This closes the underside of a 5.5 kg robot cleaner, which drags it over door sills (54 N). 300,000 a year. Origin on the floor midway between the wheels; x left, y rearward, z up.

Outline: radius 167 round (0, -2.5); behind about y 12, radius 171.3 round the origin; ending at y 51.7. Keep 9 clear of the floor.

The frame's underside is at z 20; round the side brush's hub it is open, radius 32.3, up to z 26.5. Six bosses for the wheel modules, 6 across, hang to z 15.5 at (±126, -73), (±110, 46.5) and (±134, 46.5); keep clear of them. 2.9 mm screws: (±107, -74.5) and (±66, -130) on bosses at z 15; (±146, -70.5) and (±149, 31) at z 20.

It carries a 0.41 kg battery, 141 x 38, centred at y -91.5, underside z 13.4.

Leave free:
- brush guard: x -96 to 99, y -69 to 5
- wheels and arms: x ±102 to ±132, y -46 to 41; x ±120 to ±153, y -64 to 4; x ±132 to ±149, y 4 to 24
- caster: radius 24 at (0, -139)
- side brush: hub (-112, -115), sweep 69, below z 7 beyond radius 46
- dust port: x 36 to 65, y 14 to 41
- floor sensors, 16 x 8: radius 159 round (0, -2.5), ±17° and ±59.5° from ahead
- carpet sensor: 13 across, (-46.5, -130)
- service hatch: 40 x 8.4 x 1.4, (-73, 11.5); 2.2 mm screws at x -85 and -62

The cover is both a lid and a skid. I mould it in glass-filled PBT, which stays stiff in a large, much-pierced plate.

The middle is flat at z 10 and 3.4 mm thick, so the battery rests on it at 13.4. From radius 138 it slopes up to 17.4 at radius 166, about 15°, and thins to 2 mm. A low sill crossed askew slides under this slope and lifts the nose. Taken squarely, it first meets the caster's fork, which hangs to z 6 and is 58° steep at z 12 and 73° at z 15. So the fork, not this slope, sets the sill that the robot climbs squarely, and that must be tried on the robot before a height is promised. A square sill higher than 17.4 meets the rim and stops the robot; that is the price of a closed front edge.

Ribs 1.8 mm thick stiffen the plate, and three of them frame the battery at its front and ends. A wall up to z 20 surrounds the dust port, so the station's suction is led to the bin. Screw heads sit in recesses, and their height of 2.4 sets the seats. On seats at z 15, the heads at (±66, -130) would stand up to 1 mm out of the slope, where a sill crossed askew can catch them, and the one at (-107, -74.5) 1.7 mm out into the side brush's recess; on seats at z 20, those at (±146, -70.5) would stand 0.3 mm out. So I seat the four at z 17.2 and these two at 20.8, which leaves every head at least 0.4 mm inside. I ask the frame's designer to shorten the four bosses at z 15 by 2.2, with the way of their 9.5 long screws open up to z 25.1, and to let seats 9.4 across and 0.8 deep into the frame's underside at (±146, -70.5). The cover fits only with both changes. The sensors look through windows slightly smaller than their bodies. The mould's parting follows the dished shape.

CAD program (FreeCAD, mm):

```python
"""Bottom cover."""

import FreeCAD as App
import Part
from FreeCAD import Vector
from math import acos, atan2, cos, degrees, dist, hypot, radians, sin, tan


WALL, STOUT = 2, 3.4  # covers and cases; what carries the robot
DRAFT = 0.6
CLEAR = 3.2
SMALL_PILOT = 1.7
SMALL_BOSS = 4.8


def toward(at, length, angle):
    return at[0] + length * cos(radians(angle)), at[1] + length * sin(radians(angle))


def both(*points):
    """Each point on the left, and its twin on the right."""
    return [(side * x, y) for x, y in points for side in (1, -1)]


REAR_R = 175
FRONT_R = 167
FRONT = (0, -2.5)  # centre of the bumper and of the wall behind it
UNDER_Z = 10
SKIRT_Z = 20
SHELL_WALL = 3.3
COVER_WALL = STOUT
SHOULDER = [(155, 1.5), (195, 21.5)]
COVER_SCREWS, RIM_SCREWS = both((107, -74.5), (66, -130)), both((146, -70.5), (149, 31))
COVER_SEAT_Z = 17.2  # high enough to sink the heads in the slope and in the side brush's recess
SUNK_SEAT_Z = 20.8  # of the front two rim screws, let into the frame
SERVICE_AT, SERVICE_COVER, SERVICE_SCREWS = (-73, 11.5), (40, 8.4, 1.4), [(-85, 11.5), (-62, 11.5)]
COVER_SEAMS = [((132, 42), (168, 34.5)), ((-132, 42), (-168, 34.5)), ((-145, -100), (-95, -150))]
CLIFF_R, CLIFF_ANGLES, CLIFF = 159, (17, -17, 59.5, -59.5), (16, 8)
CARPET_AT, CARPET_D = (-46.5, -130), 13
CASTER_AT = (0, -139)
CASTER_R = 24
GUARD_X = (-96, 99)
GUARD_Y = (-69, 5)
HUB_AT = (-111.6, -114.6)
PORT_X = (36, 65)
PORT_Y = (14, 41)
BATTERY = (141, 38, 38)
BATTERY_Y = -91.5
TUNNEL_Y = (52, 120)


def drafted(outline, start, end, draft=DRAFT):
    """The outline, a function of its growth, raised from start to end, narrowing by the draft as it goes."""
    low = outline(0).translated(Vector(0, 0, start))
    if not draft:
        return Part.Face(low).extrude(Vector(0, 0, end - start))
    high = outline(-(end - start) * tan(radians(draft))).translated(Vector(0, 0, end))
    return Part.makeLoft([low, high], True, True)


def wrap(circles, grow=0):
    """The outline of a band drawn taut round (centre, radius) circles, listed anticlockwise."""
    following = [*circles[1:], circles[0]]
    ways = [degrees(atan2(b[1] - a[1], b[0] - a[0]) - acos((r - s) / dist(a, b))) for (a, r), (b, s) in zip(circles, following)]
    edges = []
    for (at, r), (after, s), start, end in zip(circles, following, [ways[-1], *ways], ways):
        edges.append(Part.makeCircle(r + grow, Vector(*at), Vector(0, 0, 1), start, start + (end - start) % 360))
        edges.append(Part.makeLine(Vector(*toward(at, r + grow, end)), Vector(*toward(after, s + grow, end))))
    return Part.Wire(edges)


def rect(xs, ys, start, end, radius=0, draft=DRAFT):
    (x0, x1), (y0, y1) = xs, ys

    def outline(grow):
        inset = radius or -grow
        corners = [(x0 + inset, y0 + inset), (x1 - inset, y0 + inset), (x1 - inset, y1 - inset), (x0 + inset, y1 - inset)]
        if radius:
            return wrap([(corner, radius) for corner in corners], grow)
        return Part.makePolygon([Vector(*corner) for corner in [*corners, corners[0]]])

    return drafted(outline, start, end, draft)


def tiles(places, width, height, start, end, radius=0, draft=DRAFT):
    """A block at each (x, y) or (x, y, angle)."""
    block = rect((-width / 2, width / 2), (-height / 2, height / 2), start, end, radius, draft)
    return [block.rotated(Vector(0, 0, 0), Vector(0, 0, 1), sum(turn)).translated(Vector(x, y, 0)) for x, y, *turn in places]


def discs(points, diameter, start, end, draft=DRAFT):
    radius, height = diameter / 2, end - start
    if not draft:
        return [Part.makeCylinder(radius, height, Vector(x, y, start)) for x, y in points]
    return [Part.makeCone(radius, radius - height * tan(radians(draft)), height, Vector(x, y, start)) for x, y in points]


def disc(radius, start, end, at=(0, 0)):
    return discs([at], 2 * radius, start, end)[0]


def slot(a, b, width, start, end, draft=DRAFT):
    return drafted(lambda grow: wrap([(a, width / 2), (b, width / 2)], grow), start, end, draft)


def turned(*points, at=(0, 0)):
    """A body of revolution about z through (radius, z) points."""
    section = Part.makePolygon([Vector(at[0] + r, at[1], z) for r, z in [*points, points[0]]])
    return Part.Face(section).revolve(Vector(at[0], at[1], 0), Vector(0, 0, 1), 360)


def round_front(radius, angle):
    return (*toward(FRONT, radius, angle - 90), angle)


def body_plan(rear, front, start, end):
    """The rear half, and the smaller front half that leaves room for the bumper."""
    inset = REAR_R - rear
    (x0, y0), (x1, y1) = SHOULDER
    points = [(-x1, y1 + inset), (-x0, y0 + inset), (x0, y0 + inset), (x1, y1 + inset), (x1, x1), (-x1, x1)]
    face = Part.Face(Part.makePolygon([Vector(x, y, start) for x, y in [*points, points[0]]]))
    # leaning back, so that the sloping shoulders have the draft
    lean = (end - start) * tan(radians(DRAFT)) * hypot(1, (y1 - y0) / (x1 - x0))
    shoulders = face.extrude(Vector(0, lean, end - start))
    return disc(rear, start, end).common(shoulders).fuse(disc(front, start, end, FRONT)).removeSplitter()


def cliff_places():
    return [round_front(CLIFF_R, angle) for angle in CLIFF_ANGLES]


def dish(rise):
    """All that lies above the underside, raised by so much: flat in the middle, sloping up to the rim, with the side brush's recess."""
    z, thin = UNDER_Z + rise, min(rise, WALL)
    low = UNDER_Z + thin
    tray = turned((0, z), (138, z), (166, low + 7.4), (180, low + 8), (180, 40), (0, 40), at=FRONT)
    recess = turned((0, 0), (46, 0), (46, z - 0.2), (34 + thin / 2, low + 4.5), (30.5 + thin * 0.8, low + 6.5), (28 + thin * 0.8, low + 13.5), (26, low + 13.5), (22, low + 12), (0, low + 11.5), at=HUB_AT)
    return tray.cut(recess)


def wheel_openings():
    steps = [((101.5, 132), (-46, 41)), ((110, 149.5), (-30, 24)), ((120, 153.5), (-64, 4))]
    return [rect(sorted(side * x for x in xs), ys, UNDER_Z, 30) for side in (1, -1) for xs, ys in steps]


def cover_openings():
    guard = rect((GUARD_X[0] - 0.6, GUARD_X[1] + 0.6), (GUARD_Y[0] - 0.6, GUARD_Y[1] + 0.6), UNDER_Z, 30, 1)
    running = wheel_openings() + [guard, disc(CASTER_R + 1.4, UNDER_Z, 30, CASTER_AT), slot(HUB_AT, toward(HUB_AT, 20, 225), 25, UNDER_Z, 30)]
    windows = tiles(cliff_places(), CLIFF[0] - 1, CLIFF[1] - 0.6, UNDER_Z, SKIRT_Z) + [disc(CARPET_D / 2 - 0.5, UNDER_Z, SKIRT_Z, CARPET_AT)]
    return running + windows + [rect(PORT_X, PORT_Y, UNDER_Z, SKIRT_Z, 2)]


def service_outline(grow, start, end):
    return tiles([SERVICE_AT], SERVICE_COVER[0] + 2 * grow, SERVICE_COVER[1] + 2 * grow, start, end, 2 + grow, 0)


plan = body_plan(REAR_R - SHELL_WALL - 0.4, FRONT_R, UNDER_Z, 30).common(rect((-190, 190), (-190, TUNNEL_Y[0] - 0.3), UNDER_Z, 30))
web = COVER_SEAT_Z - 1.6

cover = dish(0).cut(dish(COVER_WALL))
span = UNDER_Z, SKIRT_Z
walls = [rect((-190, 190), (TUNNEL_Y[0] - 2.1, 60), *span), rect((PORT_X[0] - 1.6, PORT_X[1] + 1.6), (PORT_Y[0] - 1.6, PORT_Y[1] + 1.6), *span, 3)]
frames = tiles(cliff_places(), CLIFF[0] + 3, CLIFF[1] + 3, UNDER_Z, SKIRT_Z - 1, 1) + [disc(CARPET_D / 2 + 1.6, UNDER_Z, SKIRT_Z - 1, CARPET_AT)]
wells = tiles(both((116.5, 41.8)), 33, 1.6, *span) + tiles(both((100.7, -2.5)), 1.6, 88, *span)
ribs = tiles([(x, 29.5) for x in (-82, -56, -30, -4, 20, 84)], 1.8, 42, *span)
ribs += tiles([(-32.25, 23), (-32.25, 37)], 136.5, 1.8, *span)  # well into the port's wall
ribs += tiles(both((72.6, -92.3)), 1.8, 40.6, *span) + tiles([(0, -112)], 147, 1.8, *span)
bosses = discs(RIM_SCREWS[2:], 8.6, *span) + discs(RIM_SCREWS[:2], 8.6, UNDER_Z, SUNK_SEAT_Z)
bosses += discs(COVER_SCREWS, 9, UNDER_Z, COVER_SEAT_Z) + discs(SERVICE_SCREWS, SMALL_BOSS + 0.6, UNDER_Z, SKIRT_Z - 2)
above = dish(1)
cover = cover.multiFuse([solid.common(above) for solid in walls + wells + ribs + frames + bosses]).removeSplitter()
cover = cover.common(plan)
cover = cover.cut(cover_openings())
cover = cover.cut(tiles(cliff_places(), CLIFF[0] + 3.6, CLIFF[1] + 3.6, SKIRT_Z - 1, 30))
cover = cover.cut(tiles([(0, BATTERY_Y)], BATTERY[0] + 0.6, BATTERY[1] - 8, UNDER_Z + COVER_WALL, SKIRT_Z, draft=0))  # the battery's bed
cover = cover.cut(rect((-56, 56), (-108, -74), UNDER_Z, UNDER_Z + 0.3, 3, 0))  # label field
skin = dish(0.3)
cover = cover.cut([slot(*ends, 0.6, UNDER_Z, 30, 0).cut(skin) for ends in COVER_SEAMS])
cover = cover.cut(rect((-27, 5), (5, 20), UNDER_Z, UNDER_Z + 0.9, 1.5, 0))  # finger dip behind the guard
cover = cover.cut(service_outline(0.2, UNDER_Z, UNDER_Z + SERVICE_COVER[2]))
cover = cover.cut(tiles([SERVICE_AT], 12, 5, *span, 1, 0) + discs(SERVICE_SCREWS, SMALL_PILOT, *span, 0))
cover = cover.cut(discs(COVER_SCREWS, 6.2, UNDER_Z, web))
cover = cover.cut(discs(COVER_SCREWS, 9.6, COVER_SEAT_Z, 30))
cover = cover.cut(discs(RIM_SCREWS[:2], 6, UNDER_Z, SUNK_SEAT_Z - 1.3))
cover = cover.cut(discs(RIM_SCREWS[2:], 6, UNDER_Z, SKIRT_Z - 1.3))
cover = cover.cut(discs(COVER_SCREWS + RIM_SCREWS, CLEAR, UNDER_Z, SUNK_SEAT_Z, 0))

result = cover.removeSplitter()
Part.show(result)
```
